The rear half of a talking toy robot's head, turned by hand, must bear 70 N sideways at an ear, 70 N upward and a 0.45 N m twist; 100,000 are needed a year. From the neck axis at the body's top face, the front half meets it on the plane through that axis, 93 mm wide and 68 mm up, with 5 mm screw bosses at x ±31, height 19.5; the shared neck turns in a bore 23.4 mm across and 4.0 mm deep with a 21 × 1.5 mm ring, and grips a 16.7 mm wire grommet. It also holds half of each ear cap (flange 22.8 × 1.2 mm from x ±38, height 30), a 28 × 5 mm speaker seated 42.5 mm back at height 30, its clamp 36.1 mm back with screws at x ±19.5, a foam pad squeezed to 1.4 mm between the two, and an upward-looking infrared receiver, 5 × 7 × 2.8 mm, 22.5 mm back under the crown, tilted 18° backward.

One ABS moulding can carry the shell and every seat inside it. The wall is 2.0 mm, but 1.4 mm in the sunk strips beside the crest and 1.2 mm in the band behind the ears, with all bosses along the mould's opening direction. Only the 5 mm hole over the receiver lies across it and needs a slide. The lower edges of the sunk strips are drawn from height 52 at the seam and fall 1° toward the back, so that the mould lets go of them and they run out at the crest. Edges that rise 12° toward the back would catch in the mould by about 0.2 mm; falling ones drawn from height 43 would pass under the crest's end and leave a 0.6 mm step that catches too.

Half the neck is part of the piece. Its flange reaches 1.7 mm past the bore's edge, so the head can't be pulled out. The wire way of 16.2 mm leaves 2.4 mm of wall under the ring and squeezes the grommet. A push of 70 N at an ear bends the neck with about 2.2 N m; I estimate a margin of only 1.2 for a lasting load, so this needs a test.

Bulkheads behind the ear caps' flanges take that push into the shell. Two 7 mm tubes receive the front's bosses and hide the screw heads.

The speaker sits in a ring, with thirteen holes of about 1.7 mm in front of it and two bosses for its clamp. A flat bed between two fences places the receiver for gluing.

CAD program (CadQuery, mm):

```python
"""Head back, in the robot's coordinates: the brief's datum, the neck axis at the body's top face, is at x 0, y 10.5, z 147; +y is back and +z up."""

import cadquery as cq
from math import cos, hypot, pi, radians, sin, tan

WALL = 2.0
FINE_DRAFT = 0.6  # of ribs, bosses and bores
CORNER_R, ROOT_R = 0.8, 0.5  # inside corners of the walls; of thin walls and at the roots of ribs
GATE_ROOM = 0.6  # kept free over a gate, for its vestige
PILOT_D, CLEAR_D, BOSS_D = 1.8, 2.6, 5.0
WELL_D, TUBE_D = 4.8, 7.0
SPIGOT, SEAT = 1.2, 3.0  # a boss enters its tube so far; the screw's head sits so far behind the seam
NECK_Y, NECK_Z = 10.5, 147.0
HEAD_Z, HEAD_X, HEAD_UP, HEAD_DOWN = 177.0, 46.5, 34.5, 27.5
HEAD_CHEEK = 0.07  # how much fuller than an ellipse the cheeks are
HEAD_LENGTH = (54.5, 1.95)  # from the seam, and how full the profile is
CREST_H, CREST_FOOT, CREST_SLOPE, CREST_R = 3.3, 205.0, 0.55, 1.5
CREST = [(0, 27.6), (20, 24.5), (45, 13)]  # distance from the seam, half width at CREST_FOOT
CREST_END = (51.5, 32.0)  # y of its end, and that end's radius
STRIP_X, STRIP_Z, STRIP_DEPTH = 33.0, 201.0, 0.6  # the sunk strip beside the crest
BAND_H, BAND_DEPTH = 5.2, 0.8
EAR_D = 20.4
EAR_X = 48.0
EAR_FLANGE_D, EAR_FOOT, EAR_FLANGE_T = 22.8, 38.0, 1.2
EAR_BULKHEAD = (36.3, 37.75)  # the wall behind each cap's flange
CROWN_HOLE, CROWN_AT, CROWN_SLOPE = 5.0, (33.0, 211.0), 18.0  # the hole on top of the head: across, (y, z) and the skin's fall there
RECEIVER = (5.0, 7.0, 2.8)
RECEIVER_SUNK = 2.3
HEAD_SCREW = (31.0, 166.5)
SOUND_D, SOUND_RINGS = 1.7, [(0, 1), (5.4, 4), (10.2, 8)]  # radius, holes
SPEAKER_D = 28.0
SPEAKER_Y = 53.0
SPEAKER_H = 5.0
CLAMP_X = 19.5
PAD_SQUEEZED = 1.4
CLAMP_Y = SPEAKER_Y - SPEAKER_H - PAD_SQUEEZED
NECK_D = 31.0
NECK_LAND = 12.3  # radius of the land under the collar
NECK_PAD = (24.0, 5.8, 7.0)  # thickens the shell round the collar: radius, height over the body in the middle and at that radius
NECK_FLOOR = 2.8
COLLAR_WALL = 2.6
NECK_RING = 21.0
NECK_BORE = 16.2
SQUEEZED = 1.2
GROOVE_W = 2.0
BORE_L = 4.2
FLANGE_T = 1.6
PEG_PLAY = 0.2
NECK_LIP = 1.9


def lean(length, draft=FINE_DRAFT):
    """How far a drafted face moves over that length."""
    return abs(length) * tan(radians(draft))


def post(at, y0, y1, d):
    """A drafted boss or hole along y, at (x, z): d across at y0, and wider toward y1."""
    x, z = at
    return cq.Workplane(obj=cq.Solid.makeCone(d / 2, d / 2 + lean(y1 - y0), abs(y1 - y0), cq.Vector(x, y0, z), cq.Vector(0, y1 - y0, 0)))


def prism(x0, x1, z0, z1, y0, y1):
    """A drafted rib or pocket along y: the rectangle at y0, wider toward y1."""
    w, h, more = x1 - x0, z1 - z0, 2 * lean(y1 - y0)
    return (
        cq.Workplane("XZ", origin=((x0 + x1) / 2, y0, (z0 + z1) / 2))
        .rect(w, h)
        .workplane(offset=y0 - y1)
        .rect(w + more, h + more)
        .loft(ruled=True)
    )


def symmetric(half):
    return [*half, *((-u, v) for u, v in half[::-1])]


def lofted(sections, ruled=True):
    wires = [cq.Wire.makePolygon([cq.Vector(*p) for p in s], close=True) for s in sections]
    return cq.Workplane(obj=cq.Solid.makeLoft(wires, ruled))


def turned_z(profile):
    """A solid of revolution round the neck's axis, from (radius, z) points."""
    return cq.Workplane("YZ", origin=(0, NECK_Y, 0)).polyline(profile).close().revolve(360, (0, 0), (0, 1))


def turned_y(profile, at):
    """A solid of revolution along y, at (x, z), from (radius, y) points."""
    x, z = at
    return cq.Workplane("YZ", origin=(x, 0, z)).polyline([(y, r) for r, y in profile]).close().revolve(360, (0, 0), (1, 0))


def both(shape):
    """The shape and its mirror image on the robot's other side."""
    return shape.mirror("YZ", union=True)


def beyond(seam):
    """All that lies on the other side of a seam across y."""
    return cq.Workplane(origin=(0, seam - 200, 100)).box(400, 200, 400, centered=(True, False, True))


def pilot(at, mouth, depth, d=PILOT_D):
    """The cored hole for a thread-forming screw, with its lead-in."""
    return turned_y([(0, mouth - 1), (d / 2 + 0.3, mouth - 1), (d / 2 + 0.3, mouth), (d / 2, mouth + 0.4), (d / 2 - lean(depth), mouth + depth), (0, mouth + depth)], at)


def screw_well(at, seam, length, seat=SEAT):
    """Socket for the other half's boss, hole for the screw and well for its head."""
    steps = [(0, -1), (BOSS_D / 2 + 0.15, -1), (BOSS_D / 2 + 0.1, SPIGOT), (CLEAR_D / 2, SPIGOT), (CLEAR_D / 2, seat), (WELL_D / 2, seat), (WELL_D / 2 + lean(length - seat), length), (0, length)]
    return turned_y([(r, seam + w) for r, w in steps], at)


def egg(inset=0.0):
    """Half the head's smooth form, that far under the skin; it runs a little past the seam."""
    (length, full), ribs = HEAD_LENGTH, []
    for k in range(-8, 9):
        across, points = radians(k * 10.5), []
        for i in range(11):
            a = radians(i * 18)
            high = ((HEAD_UP + HEAD_DOWN) / 2 + (HEAD_UP - HEAD_DOWN) / 2 * cos(a) - inset) * cos(a) * cos(across) ** (1 - HEAD_CHEEK * (1 - cos(a)))
            deep = (1 - min(hypot(sin(across), cos(across) * cos(a)), 1) ** full) ** (1 / full) * (length + 2 - inset)
            points.append(cq.Vector((HEAD_X - inset) * sin(across), NECK_Y + deep - 2, HEAD_Z + high))
        rib = cq.Edge.makeSpline(points, parameters=[float(i) for i in range(11)])
        ribs.append(cq.Wire.assembleEdges([rib, cq.Edge.makeLine(points[-1], points[0])]))
    return cq.Workplane(obj=cq.Solid.makeLoft(ribs)).cut(beyond(NECK_Y - 1))


def crest(inset=0.0):
    """The raised ridge over the crown."""
    sections = []
    for away, x in CREST:
        edge = [(x - 1.15 * inset - CREST_SLOPE * (z - CREST_FOOT), z) for z in (188, 218)]
        sections.append([(u, NECK_Y + away - 1.5 * (not away), z) for u, z in symmetric(edge)])
    y, r = CREST_END
    rake = 0.5
    middle = y - r
    end = (
        cq.Workplane(obj=cq.Solid.makeCone(r - inset + 14 * rake, r - inset - 19 * rake, 33, cq.Vector(0, middle, 186)))
        .rotate((0, middle, 0), (0, middle, 1), -90)
        .union(cq.Workplane(origin=(0, NECK_Y - 2, 187)).box(80, middle - NECK_Y + 2, 31.5, centered=(True, False, False)))
    )
    ridge = lofted(sections, ruled=False).intersect(end).intersect(egg(inset - CREST_H))
    if inset:
        return ridge
    return ridge.faces(">Z").edges().filter(lambda e: e.Center().y > NECK_Y + 3).fillet(CREST_R)


def sunk_strip():
    """The shallow step on both sides of the crest. Its lower edges fall away from the seam, so that the mould lets go of them; they run out at the crest."""
    sections = [[(u, NECK_Y + away, z) for u, z in symmetric([(STRIP_X + spread + 0.5 * (z - STRIP_Z), z) for z in (low, 218)])] for away, spread, low in ((-2, 0, 199), (45, 1, 198.2))]
    return lofted(sections).cut(egg(STRIP_DEPTH))


def band():
    """A slab at the height of the ears, wider toward the back."""
    h = BAND_H - 0.4
    return prism(-55, 55, HEAD_Z - h / 2, HEAD_Z + h / 2, NECK_Y - 2, NECK_Y + 60)


def head_room(part=1.0):
    """The room inside half the head; part: how much of the wall's thickness is left round it. The whole wall comes with the bulkheads behind the ear caps and the pad round the collar."""
    inset = STRIP_DEPTH + 0.3 + (WALL - STRIP_DEPTH - 0.3) * part
    room = egg(inset)
    if part == 1:
        room = (
            room.cut(both(prism(*EAR_BULKHEAD, HEAD_Z - 25, HEAD_Z + 25, NECK_Y - 2, NECK_Y + 40)))
            .edges()
            .filter(lambda e: e.Center().y > NECK_Y and EAR_BULKHEAD[0] - 1 < abs(e.Center().x) < EAR_BULKHEAD[1] + 1)
            .fillet(ROOT_R)
        )
        reach, middle, rim = NECK_PAD
        room = room.cut(turned_z([(0, NECK_Z), (reach, NECK_Z), (reach, NECK_Z + rim), (0, NECK_Z + middle)]))
    return room.union(crest(inset))


def peg_profile(ring, lip):
    """(radius, depth) along a friction peg: journal, ring groove, journal, face of the flange."""
    r, land, end = ring / 2 + SQUEEZED - PEG_PLAY, (BORE_L - GROOVE_W) / 2, BORE_L + PEG_PLAY
    return [(r, 0), (r, land), (ring / 2, land), (ring / 2, land + GROOVE_W), (r, land + GROOVE_W), (r, end), (r + lip, end)]


def neck_profile():
    """The collar that shows, and the friction peg under it. The collar bears on a narrow land, and clears the body's gates outside it."""
    peg = peg_profile(NECK_RING, NECK_LIP)
    peg.append((peg[-1][0], peg[-1][1] + FLANGE_T))
    draft = (-0.05, 0, 0, 0.05, -0.1, 0, -0.14)  # its flat faces are slightly conical
    land = [(NECK_D / 2, NECK_Z + GATE_ROOM + 0.05), (NECK_LAND + 0.2, NECK_Z + GATE_ROOM - 0.05), (NECK_LAND, NECK_Z + 0.1), (peg[0][0], NECK_Z + 0.05)]
    return [(0, NECK_Z + 9), (NECK_D / 2, NECK_Z + 9), *land, *((r, NECK_Z - w - more) for (r, w), more in zip(peg[1:], draft)), (NECK_BORE / 2 + 1.8, NECK_Z - peg[-1][1]), (0, NECK_Z - peg[-1][1])]


def neck_way():
    """The wires' way through the neck."""
    r, floor = NECK_D / 2 - COLLAR_WALL, NECK_Z + NECK_FLOOR
    return (
        turned_z([(0, NECK_Z - 12), (NECK_BORE / 2, NECK_Z - 12), (NECK_BORE / 2, floor), (r, floor + 0.3), (r, NECK_Z + 12), (0, NECK_Z + 12)])
        .edges(cq.selectors.NearestToPointSelector((0, NECK_Y, floor + 0.3)))
        .fillet(CORNER_R)
    )


def ear_seats(play=0.1):
    """The room of each ear cap."""
    foot, step = EAR_FOOT - play, EAR_FOOT + EAR_FLANGE_T + play
    flange_r, r = EAR_FLANGE_D / 2 + play, EAR_D / 2 + play
    return both(
        cq.Workplane("XZ", origin=(0, NECK_Y, HEAD_Z))
        .polyline([(foot, 0), (foot, flange_r), (step, flange_r), (step, r), (EAR_X + 4, r), (EAR_X + 4, 0)])
        .close()
        .revolve(360, (0, 0), (1, 0))
    )


def head_half(rib_room):
    """Egg, crest, half the neck, and the ribs and bulkheads that hold the ear caps."""
    half = (
        egg()
        .cut(sunk_strip())
        .union(crest())
        .union(turned_z(neck_profile()))
        .cut(beyond(NECK_Y))
        .cut(head_room())
        .cut(neck_way())
    )
    for s in (1, -1):
        rib = both(prism(EAR_FOOT - 1, EAR_X, HEAD_Z + s * 6.4 - 0.6, HEAD_Z + s * 6.4 + 0.6, NECK_Y + 5, NECK_Y + 36))
        half = half.union(rib.intersect(rib_room))
    return half.cut(ear_seats())


def sound_holes():
    return [(r * cos(2 * pi * k / n), HEAD_Z + r * sin(2 * pi * k / n)) for r, n in SOUND_RINGS for k in range(n)]


def crown_hole():
    y, z = CROWN_AT
    low, high = z - RECEIVER_SUNK - 1.5, z + 3
    return cq.Workplane(obj=cq.Solid.makeCone(CROWN_HOLE / 2, CROWN_HOLE / 2 + lean(high - low), high - low, cq.Vector(0, y - lean(RECEIVER_SUNK / 2, CROWN_SLOPE), low)))


rim, centre = SPEAKER_Y - 1.8, (0, HEAD_Z)
feature_room = head_room(0.5)
shell = head_half(feature_room).cut(band().cut(egg(BAND_DEPTH)))

# Seat of the speaker, bosses of its clamp and tubes for the two screws
seat = (
    post(centre, rim, 68, SPEAKER_D + 2.8)
    .cut(post(centre, 69, rim - 1, SPEAKER_D - 2.8))
    .cut(post(centre, SPEAKER_Y, rim - 1, SPEAKER_D + 0.2))
)
features = [seat, both(post((CLAMP_X, HEAD_Z), CLAMP_Y, 66, BOSS_D)), both(post(HEAD_SCREW, NECK_Y, 60, TUBE_D))]

# Flat bed and fences for the receiver in the crown
bed = (
    cq.Workplane()
    .box(24, 24, 3, centered=(True, True, False))
    .translate((0, 0, -RECEIVER_SUNK))
    .rotate((0, 0, 0), (1, 0, 0), -CROWN_SLOPE)
    .translate((0, *CROWN_AT))
)
fence = prism(RECEIVER[0] / 2 + 0.25, RECEIVER[0] / 2 + 1.55, CROWN_AT[1] - 5, CROWN_AT[1] + 3, CROWN_AT[0] - 5, 55)
features += [bed, both(fence)]
for feature in features:
    shell = shell.union(feature.intersect(feature_room))

shell = (
    shell.cut(crown_hole())
    .cut(both(screw_well(HEAD_SCREW, NECK_Y, 50)))
    .cut(both(pilot((CLAMP_X, HEAD_Z), CLAMP_Y, 6.5)))
    .cut(cq.Workplane(obj=cq.Compound.makeCompound([post(at, 56, 68, SOUND_D - 0.15).val() for at in sound_holes()])))
)

result = shell
```
